The innermost stage of a telescopic camera column is a straight square tube, 50 mm outside, that slides on plastic guide screws. Measure from its lower end: when the stage is down, the cap of the tube round it is at 1062 mm, and the upper end must stand 20 to 40 mm above that. A foot plugs the lower end, held by M4 screws at 7 mm height, 11.5 mm to each side of the middle of two opposite walls. Each screw also holds a plastic guide, 8.5 mm thick, on the outside of the tube's corner, and its head is sunk in that guide. A flange plugs the upper end, with one flush M4 screw per wall 13 mm below the rim. A coiled cable 20 mm across runs inside. The payload is 60 kg; at full height it sits 875 mm above the upper guides, and the column may lean 10°. One per column, 25 a year.

At 10° the payload pushes sideways with 60 × 9.81 × sin 10° = 102 N, which is 89 N m at the upper guides. A 3 mm wall gives a modulus of about 7.9 cm³, so the stress is only 11 MPa. Stiffness matters more to a camera: 102 × 875³ / (3 × 69 000 × 197 800) = 1.7 mm at the payload from the length above the guides alone, which is acceptable.

I use 6063-T6 square extrusion, sawn to 1088 mm, so the tube stands 26 mm above the cap. It is straight and smooth enough to slide on as bought, and the black anodising suits a sliding face. The inside is 44 mm, more than twice the width of the coiled cable.

The foot's four holes are plain 4.5 mm clearance holes. The flange's four are countersunk, so no head stands out. All are drilled in a jig, and the long sliding faces between them stay unbroken.

The model, in FreeCAD:

```python
"""Top tube."""

import FreeCAD as App
import Part
from FreeCAD import Vector

FRAME_TOP = 160
DECK_T = 12
SIDE = (150, 125, 100, 75, 50)
TOP = (1262, 1296, 1330, 1384, 1410)
WALL, TUBE_R = 3, 5
BASE_Z = FRAME_TOP + DECK_T
BASE_FLOOR = 6
FOOT_FLANGE = 8
FOOT_SPIGOT = 14
FOOT_H = FOOT_FLANGE + FOOT_SPIGOT
BUFFER_H = 14
BASE_BUFFER_H = 28
FOOT_Z = [BASE_Z + BASE_FLOOR + BASE_BUFFER_H + (k - 1) * (FOOT_H + BUFFER_H) for k in range(5)]
COLLAR_T = 6
TUBE_Z = [BASE_Z + BASE_FLOOR, *(z + FOOT_FLANGE for z in FOOT_Z[1:])]
TUBE_L = [top - COLLAR_T * (k < 4) - TUBE_Z[k] for k, top in enumerate(TOP)]
GUIDE_SCREW = 13.5
PLUG_SCREW = 13
CLEAR = {3: 3.4, 4: 4.5, 5: 5.5, 6: 6.6, 8: 9, 12: 13.5}
REAR = App.Rotation(Vector(0, 1, 0), 90)
QUARTERS = [App.Placement(Vector(0, 0, 0), App.Rotation(Vector(0, 0, 1), a)) for a in (0, 90, 180, 270)]
HALVES = QUARTERS[::2]


def drill(places, d, depth):
    """Holes that go in along -z of each place."""
    tool = Part.makeCylinder(d / 2, depth, Vector(0, 0, -depth))
    return [tool.transformed(p.toMatrix()) for p in places]


def countersink(places, d, depth):
    """For ISO 10642 heads, flush with the face."""
    mouth = 2.24 * d
    head = (mouth - CLEAR[d]) / 2
    cone = Part.makeCone(CLEAR[d] / 2, mouth / 2, head, Vector(0, 0, -head))
    tool = cone.fuse(Part.makeCylinder(CLEAR[d] / 2, depth - head, Vector(0, 0, -depth)))
    return [tool.transformed(p.toMatrix()) for p in places]


def square(side, height, r):
    """A square block on the origin, its upright edges rounded."""
    box = Part.makeBox(side, side, height, Vector(-side / 2, -side / 2, 0))
    return box.makeFillet(r, [e for e in box.Edges if e.BoundBox.ZLength > height / 2])


def on_walls(side, offsets, z, turns=QUARTERS):
    """Places on the walls of a square, facing out."""
    return [turn * App.Placement(Vector(side / 2, y, z), REAR) for turn in turns for y in offsets]


def foot_screws(k, side):
    """They pass through a guide and the wall into the foot."""
    y = SIDE[k] / 2 - GUIDE_SCREW
    return on_walls(side, (-y, y), TUBE_Z[k] + FOOT_SPIGOT / 2, HALVES)


PLUG_SCREWS = on_walls(SIDE[4], [0], TOP[4] - PLUG_SCREW)


def make_top_tube():
    """The origin is the middle of its lower end."""
    k = 4
    here = App.Placement(Vector(0, 0, -TUBE_Z[k]), App.Rotation())
    tube = square(SIDE[k], TUBE_L[k], TUBE_R)
    tube = tube.cut(square(SIDE[k] - 2 * WALL, TUBE_L[k], TUBE_R - WALL))
    holes = countersink([here * p for p in PLUG_SCREWS], 4, WALL)
    holes += drill([here * p for p in foot_screws(k, SIDE[k])], CLEAR[4], WALL)
    for hole in holes:
        tube = tube.cut(hole)
    return tube.removeSplitter()


result = make_top_tube()
Part.show(result)
```
